We need the pivot shaft for a welding robot's elbow. It is fixed in the forearm's housing and turns in the lower arm through 130°, back and forth all day.

All positions are from mid-width. The housing has two lugs with Ø30 bores, inner faces at ±35 mm and outer faces at ±48 mm. Two M6 bolts press on the shaft from the front at ±11 mm. A taper roller bearing, 25 × 47 × 15, sits on each end from 58 to 73 mm. End caps leave the shaft room up to 76 mm. Seals with 35 mm lips run between 53 and 58 mm. On the far side a separate ring, Ø35 outside and 10 mm long, fills the space between lug and bearing.

The shaft goes in from the near side after the housing is in place. Each bearing carries up to 4.5 kN. 400 a year.

Because the shaft is pushed in from one side, only the near end can have a fixed collar. I turn that collar to Ø35 from 48 to 58 mm. It stops against the lug, backs the bearing and gives the seal its track. The separate ring does the same on the far side.

The body is 29.99 mm, so it slides through the Ø30 lugs. The bearing seats are 25.02 mm, a light press. The ends stop at 72.5 mm, just inside the bearings' outer faces and 3.5 mm short of the caps.

The worst bending is between the lugs. From mid-bearing to mid-lug it is 4.5 kN × 24 mm = 108 N m, or 42 MPa at the flat, which is little for this steel. Seats and seal track matter more than strength, so I use heat-treated 42CrMo4 bar, turned in a collet and on a centre, then ground. A flat 36 mm long and 1 mm deep lies under both bolts. It stops the shaft turning and keeps bolt marks off the sliding diameter.

The part in FreeCAD (millimetres):

```python
"""Elbow shaft."""

import FreeCAD as App
import Part
from FreeCAD import Vector

TIGHT = 0.02  # the bearing seats are this much over the bearing's bore, and the sliding body is half this under the lugs' bore
EDGE = 0.4  # chamfer on turned edges
ELBOW_BEARING, ELBOW_BEARING_Y = (25, 47, 15), 58  # 32005
ELBOW_SHAFT_D, ELBOW_COLLAR_D, ELBOW_FLAT = 30, 35, 1  # it slides into the lugs; its collar and the separate ring, both of this collar size, centre them in the lower arm
LUG_FACE = 48

SHAFT_FLAT = 36, ELBOW_SHAFT_D  # under the two bolts: length, width

d, y = ELBOW_BEARING[0], ELBOW_BEARING_Y
end = y + ELBOW_BEARING[2] - 0.5

seat = (d + TIGHT) / 2
collar = ELBOW_COLLAR_D / 2
body = (ELBOW_SHAFT_D - TIGHT / 2) / 2

# half section as (radius, z), with the outside corners chamfered
outline = [
    (0, -end),
    (seat - EDGE, -end),
    (seat, -end + EDGE),
    (seat, -y),
    (collar - EDGE, -y),
    (collar, -y + EDGE),
    (collar, -LUG_FACE - EDGE),
    (collar - EDGE, -LUG_FACE),
    (body, -LUG_FACE),
    (body, y - 0.5 - EDGE),
    (body - EDGE, y - 0.5),
    (seat, y - 0.5),
    (seat, end - EDGE),
    (seat - EDGE, end),
    (0, end),
]
profile = Part.makePolygon([Vector(r, 0, z) for r, z in outline + outline[:1]])
shaft = Part.Face(profile).revolve(Vector(0, 0, 0), Vector(0, 0, 1), 360)

length, width = SHAFT_FLAT
height = 10
flat = Part.makeBox(
    height, width, length,
    Vector(ELBOW_FLAT - ELBOW_SHAFT_D / 2 - height, -width / 2, -length / 2),
)

result = shaft.cut(flat)
Part.show(result)
```
